The bone between knuckle and middle joint of a prosthetic middle finger. Datum: knuckle axis along x, z to the tip, palm at -y.

- Knuckle: 3 mm pin through a housing 12.5 mm wide over its bushes. The finger turns 0 to 90° toward the palm; a ledge on the housing, 7.6 to 10 mm behind the axis and 4 mm below it, stops it at straight.
- Two pull links, 1 mm thick, at x = ±3.55, on a 2 mm pin at y = -6.5, z = 13.5.
- Middle joint: 3 mm pin at z = 39. The outer segment's cheeks start at x = ±5.3 and have a radius of 8.2 mm; it also turns 0 to 90°.
- A 0.8 mm tendon at x = -0.7 passes behind the knuckle and in front of the middle joint, where it runs on a 12.8 mm sheave. Two sensor wires run at x = -4.
- A return spring, 11.6 mm outside, 10.4 mm inside and 3.2 mm wide, surrounds the middle pin from x = 1.95.
- Loads: 500 N at the knuckle, 344 N at the link pin, or 60 N on the palm face.
- 150 a year.

Links, tendon, wires and spring each need their own way through the finger. Printed PA12 gives these internal passages without a mould; the pivots are then reamed through both sides.

- The fork is 13 mm wide inside, with 2.25 mm cheeks. Each cheek carries 250 N. A 3 mm pin on 1.5 mm of nylon would give 56 MPa, so the holes are 5.94 mm and take pressed-in steel eyes of 6 mm, which halve that to 28 MPa.
- Slits of 1.4 mm let the links in. The link pin rests on about 12 mm of nylon, or 14 MPa.
- A skirt behind the knuckle reaches 4 mm below the axis and meets the ledge when the finger is straight.
- The tongue at the middle joint is 10 mm wide, which leaves 0.3 mm to each cheek. A shoulder behind it stops the outer segment.
- The spring sits on a 9.2 mm boss, its leg against a shoulder.

CAD program (build123d, mm):

```python
"""Middle inner segment."""

import math
from collections import namedtuple
from functools import cache
from build123d import *

ADD, CUT, KEEP = Mode.ADD, Mode.SUBTRACT, Mode.INTERSECT
FAR = 150  # beyond any piece
GAP = 0.4  # between printed faces that move
PRESS = 0.06  # interference of a press fit
Finger = namedtuple("Finger", "place height inner outer curl")
FINGERS = {
    "Index": Finger(1.5, 130, 35.5, 47, 14),
    "Middle": Finger(0.5, 130, 39, 50, 16),
    "Ring": Finger(-0.5, 127.5, 33, 47, 14.5),
    "Little": Finger(-1.5, 121, 29, 41, 10),
}
ROOT_HALF, ROOT_R, ROOT_BACK, ROOT_SKIRT = 8.75, 8.5, 11.5, -4
FORK_HALF, FORK_TOP, FORK_BACK = 6.5, 10.8, 8
BELLY_ROOT, BELLY_END, BELLY_SHORT = -12.2, -10.2, 4  # the flat palm face of the inner segment
TONGUE_HALF, TONGUE_R, TONGUE_STOP = 5, 6.1, -1
CHEEK_HALF = 8.5
CHEEK_R = 8.2
CREST = 0.6
LINK_PIN = (-6.5, 13.5)
LINK_T = 1
LINK_EYE = 2.1
LINK_X = 3.55
TENDON_D = 0.8
TENDON_X = -0.7
TENDON_HALF = 1.25
TENDON_ROOT_R = 7
SHEAVE_R = 6.4
WIRE_LANE = (-5, -3)
WIRE_TONGUE_R = 3.2
SPRING_WIRE = 0.6
SPRING_R = 5.5
SPRING_LEGS = (6, 6.5)
SPRING_BOSS = 9.2
SPRING_FACE = 1.85
PIN_D = 3
CROSS_HOLE = 1.94
CROSS_HEAD = 4.5
CROSS_SEAT = 7.6
CHEEK_EYE = 6
SLIDE_PLAY = 0.2


def polar(radius, angle):
    return radius * math.cos(math.radians(angle)), radius * math.sin(math.radians(angle))


def both(half, middle=0):
    return middle - half, middle + half


def block(x, y, z, mode=ADD):
    """A box between two values on each axis."""
    add(Solid.make_box(*(abs(b - a) for a, b in (x, y, z)), Plane((min(x), min(y), min(z)))), mode=mode)


def peg(d, x=0, y=0, z=0, mode=ADD):
    """A cylinder along the axis that is given two values."""
    start, end = (Vector(*(v[k] if isinstance(v, tuple) else v for v in (x, y, z))) for k in (0, 1))
    add(Solid.make_cylinder(d / 2, (end - start).length, Plane(start, z_dir=end - start)), mode=mode)


def bore(d, x=0, y=0, z=0):
    peg(d, x, y, z, CUT)


def outline(*points, mode=ADD):
    """A polygon in the sketch, whichever way round its corners are given."""
    area = sum(a[0] * b[1] - b[0] * a[1] for a, b in zip(points, points[1:] + points[:1]))
    Polygon(*(points if area > 0 else points[::-1]), align=None, mode=mode)


def oval(z, x0, x1, y0, y1, front=2.5, back=None, widest=None, count=24):
    """Points round a section; a fullness of 2 is an ellipse, of 6 nearly a rectangle."""
    middle, points = (y0 + y1) / 2 if widest is None else widest, []
    for k in range(count):
        c, s = polar(1, 90 + 360 * k / count)
        n, depth = (back or front, y1 - middle) if s > 0 else (front, middle - y0)
        r = (abs(c) ** n + abs(s) ** n) ** (-1 / n)
        points.append(Vector((x0 + x1) / 2 + (x1 - x0) / 2 * r * c, middle + depth * r * s, z))
    return points


def crested(points):
    """A finger's section with the ridge that runs along its back."""
    return [points[0] + (points[0] - points[len(points) // 2]).normalized() * CREST, *points[1:]]


def even(rows, count):
    """Rows at even steps, on curves through the given ones that never overshoot them."""
    steps = [math.hypot(b[0] - a[0], max(abs(v - u) for u, v in zip(a[1:], b[1:]))) for a, b in zip(rows, rows[1:])]
    rates = [[(v - u) / h for u, v in zip(a, b)] for a, b, h in zip(rows, rows[1:], steps)]
    slopes = [rates[0], *([2 * p * q / (p + q) if p * q > 0 else 0 for p, q in zip(a, b)] for a, b in zip(rates, rates[1:])), rates[-1]]
    out = []
    for i in range(count):
        s, k = i * sum(steps) / (count - 1), 0
        while k < len(steps) - 1 and s > steps[k]:
            s, k = s - steps[k], k + 1
        t, h = s / steps[k], steps[k]
        out.append([(1 + 2 * t) * (1 - t) ** 2 * a + t * (1 - t) ** 2 * h * p + t * t * (3 - 2 * t) * b + t * t * (t - 1) * h * q
                    for a, b, p, q in zip(rows[k], rows[k + 1], slopes[k], slopes[k + 1])])
    return out


def skin(rings, wall=0):
    """A smooth solid through rings of points, or the solid that lies one wall inside it."""
    wires, last = [], len(rings) - 1
    for i, ring in enumerate(rings):
        points, axis = [], (ring[len(ring) // 3] - ring[0]).cross(ring[-len(ring) // 3] - ring[0]).normalized()
        for k, p in enumerate(ring):
            normal = (ring[(k + 1) % len(ring)] - ring[k - 1]).cross(rings[min(i + 1, last)][k] - rings[max(i - 1, 0)][k]).normalized()
            points.append(p - (normal - axis * normal.dot(axis) * (1 - min(i / 2, (last - i) / 2, 1))) * wall)  # the end rings stay flat
        wires.append(Wire([Edge.make_spline(points, periodic=True, parameters=list(range(len(points) + 1)))]))
    return Solid.make_loft(wires)


@cache
def inner_body(name):
    length = FINGERS[name].inner
    rows = [(-ROOT_R - 1, ROOT_HALF - 0.2, -12, ROOT_BACK - 0.5), (0, ROOT_HALF, -13, ROOT_BACK), (FORK_TOP, ROOT_HALF, -13.6, ROOT_BACK - 0.3),
            (length - CHEEK_R, CHEEK_HALF - 0.3, -11.8, 9.9), (length + TONGUE_R + 1, CHEEK_HALF - 0.3, -10, 9.6)]
    return skin([crested(oval(z, -half, half, front, back, 3.6, 3.4, 0, 16)) for z, half, front, back in even(rows, 9)])


def cross_pin_seat(y, z):
    bore(CROSS_HOLE, both(FAR), y, z)
    bore(CROSS_HEAD + 0.3, (CROSS_SEAT, FAR), y, z)


name = "Middle"

length = FINGERS[name].inner
lip = -BELLY_SHORT
leg_y = SPRING_R + SPRING_WIRE / 2
middle = lambda x: Plane.YZ.offset(x).shift_origin((x, 0, length))
with BuildPart() as segment:
    add(inner_body(name))
    with BuildSketch(Plane.YZ):  # side view: round root, flat belly, round tongue
        Circle(ROOT_R)
        outline(polar(ROOT_R, 200), (BELLY_ROOT, FORK_TOP - 2.5), (BELLY_ROOT, FORK_TOP), (BELLY_END, length + lip), (0, length + lip),
                (0, length + TONGUE_STOP), (ROOT_BACK + 2, length + TONGUE_STOP), (ROOT_BACK + 2, ROOT_SKIRT), (0, ROOT_SKIRT))
        with Locations((0, length)):
            Circle(TONGUE_R)
    extrude(amount=ROOT_HALF + 2, both=True, mode=KEEP)
    block(both(FORK_HALF), (-FAR, FORK_BACK), (-FAR, FORK_TOP), CUT)
    for side in (1, -1):  # room for the cheeks of the outer segment
        with BuildSketch(middle(side * TONGUE_HALF)):
            Circle(CHEEK_R + GAP)
            outline(polar(CHEEK_R + GAP, 275), (-15, -10.6), (-15, 10), (15, 10), (15, TONGUE_STOP - GAP), (0, TONGUE_STOP - GAP))
        extrude(amount=side * ROOT_HALF, mode=CUT)
    for side in (1, -1):  # slits for the drag links
        with BuildSketch(Plane.YZ.offset(side * LINK_X)):
            with Locations((LINK_PIN[0] - 5, LINK_PIN[1] - 2)):
                RectangleRounded(10 + 2 * (LINK_EYE + GAP), 4 + 2 * (LINK_EYE + GAP), LINK_EYE)
        extrude(amount=LINK_T / 2 + SLIDE_PLAY, both=True, mode=CUT)
    with BuildSketch(Plane.YZ.offset(WIRE_LANE[0])):  # tendon and wires cross from the back to the palm side, 3.3 mm apart
        outline((0.5, FORK_TOP - 1), (FORK_BACK - 1, FORK_TOP - 1), (1.5, length - TONGUE_R - 1), (-4.8, length + lip + 0.5), (BELLY_END + 1.5, length + lip + 0.5))
    extrude(amount=TENDON_X + TENDON_HALF - WIRE_LANE[0], mode=CUT)
    block(both(TENDON_HALF, TENDON_X), (0, TENDON_ROOT_R + 2 * TENDON_D), (-FAR, 0), CUT)
    with BuildSketch(middle(TENDON_X)):  # slot for the sheave of the outer segment
        Circle(SHEAVE_R + TENDON_D)
    extrude(amount=TENDON_HALF, both=True, mode=CUT)
    with BuildSketch(middle(WIRE_LANE[0])):
        outline((0, -TONGUE_R - 1.5), (-7, lip), (-7, 7), (2.5, 7), (2.5, 0))
        Circle(WIRE_TONGUE_R, mode=CUT)
    extrude(amount=WIRE_LANE[1] - WIRE_LANE[0], mode=CUT)
    with BuildSketch(middle(SPRING_FACE)):  # the spring sits on a boss, its leg against a shoulder
        outline((-7, lip), (-7, 7), (7, 7), (7, TONGUE_STOP), (leg_y + 1, TONGUE_STOP), (leg_y, -3.5), (leg_y, -SPRING_LEGS[0] - GAP), (3, -SPRING_LEGS[0] - GAP), (2, -leg_y - GAP), (-3.5, -leg_y - GAP))
        Circle(SPRING_BOSS / 2, mode=CUT)
    extrude(amount=TONGUE_HALF - SPRING_FACE, mode=CUT)
    bore(CHEEK_EYE - PRESS, both(FAR))
    bore(PIN_D, both(FAR), 0, length)
    cross_pin_seat(*LINK_PIN)

result = segment.part
```
